The low central body of a six-wheeled disinfection robot carries a 14 kg battery and joins the wheel suspension; 100 are needed a year, for wet floors. Measured from the centre line, the line midway between front and rear axles, and the floor, steel suspension brackets seat on its flanks 110 mm to each side, at 425 mm ahead, 0 and 425 mm behind; steel end plates close it 505 mm ahead and behind, the front one welded on, the rear one a door for the battery, screwed to two steel tabs that are welded inside the flanks, and a steel lid lies on it at 350.8 mm. The battery (170 wide, 520 long, 112 high) rests inside with its underside at 216.5 mm and its middle 150 mm behind the axle line, and has M6 threads below, 65 mm to each side, 50 mm ahead and 350 mm behind; when the middle wheels hang free, 1.7 kN spread along the body rests on the end brackets.

Brackets, lid, front plate and the door's tabs are steel, so I make this body of mild steel S235, which can be welded to them, and powder-coat it afterwards against wet floors. One 1.5 mm blank, laser-cut and bent twice, gives a trough 220 mm wide outside and 1,010 mm long, with its floor at 215 mm and its rims at the lid.

On supports 850 mm apart the load bends it with 1,700 N × 850 mm / 8 = 181 N m. The open trough has a second moment of about 1.44 million mm⁴ and its rim lies 98 mm from the neutral axis, so it sees 12 MPa even before the lid closes it. Bending doesn't call for thicker sheet.

Four 7 mm holes in the floor take the battery's M6 screws from below. Two 8 mm drains on the centre line, 462 mm ahead and 478 mm behind, lie clear of the battery at both ends, so water that gets in runs out.

CAD program (build123d, mm):

```python
"""Hull, where it stands in the robot: x from the centre line, y from midway between front and rear axles, z from the floor. The front is -y."""

from build123d import *

Z = Vector(0, 0, 1)
SIDES = (-1, 1)
CUT = Mode.SUBTRACT
THIN, SKIN, PLATE = 1.2, 1.5, 3  # sheet of the lid, of this body and of the end plates
HULL_X, HULL_Y, HULL_Z, HULL_TOP, HULL_LID_T = 110, 508, 215, 352, THIN
HULL_END = HULL_Y - PLATE  # nose plate and battery door lie on the hull's ends
BATTERY_Y = 150
BATTERY_HOLES = [(x * 65, BATTERY_Y + y * 200) for x in SIDES for y in SIDES]
HULL_WAYS = [(0, -462), (0, 478), (-50, 478)]  # cable ways in the lid; the floor has a drain under each of the first two


def facing(point, way):
    """The place at point whose z axis runs along way."""
    return Plane(origin=point, z_dir=way).location


def bosses(d, points, way, length, mode=Mode.ADD):
    with Locations(*[facing(p, way) for p in points]):
        Cylinder(d / 2, length, align=(Align.CENTER, Align.CENTER, Align.MIN), mode=mode)


def holes(d, points, way, depth):
    bosses(d, points, way, depth, CUT)


def level(points, z):
    return [(x, y, z) for x, y in points]


def outline(corners, plane=Plane.XY):
    """A sketch through corners (u, v) or (u, v, radius)."""
    turn = sum(a[0] * b[1] - b[0] * a[1] for a, b in zip(corners, [*corners[1:], corners[0]]))
    with BuildSketch(plane) as sketch:
        Polygon(*[c[:2] for c in (corners if turn > 0 else corners[::-1])], align=None)
        for u, v, radius in (c for c in corners if len(c) == 3):
            fillet(sketch.vertices().sort_by_distance((u, v, 0))[0], radius)
    return sketch.sketch


def folded(path, t, plane=Plane.XY):
    """The section of a sheet that lies left of path. Bends have an inner radius of t, unless a corner gives its outer radius."""
    ways = [(Vector(*b[:2]) - Vector(*a[:2])).normalized() for a, b in zip(path, path[1:])]
    near, far = [], []
    for corner, before, after in zip(path, [ways[0], *ways], [*ways, ways[-1]]):
        across = Vector(*corner[:2]) + Z.cross(before + after) * (t / (1 + before.dot(after)))
        outer = corner[2] if len(corner) == 3 else 2 * t
        turn = before.cross(after).Z
        radii = ((), ()) if abs(turn) < 1e-9 else ((outer,), (outer - t,)) if turn > 0 else ((outer - t,), (outer,))
        near.append((*corner[:2], *radii[0]))
        far.append((across.X, across.Y, *radii[1]))
    return outline(near + far[::-1], plane)


with BuildPart() as hull:
    rim = HULL_TOP - HULL_LID_T
    extrude(folded([(-HULL_X, rim), (-HULL_X, HULL_Z), (HULL_X, HULL_Z), (HULL_X, rim)], SKIN, Plane.XZ), HULL_END, both=True)
    holes(7, level(BATTERY_HOLES, HULL_Z), Z, SKIN)
    holes(8, level(HULL_WAYS[:2], HULL_Z), Z, SKIN)  # drains

result = hull.part
```
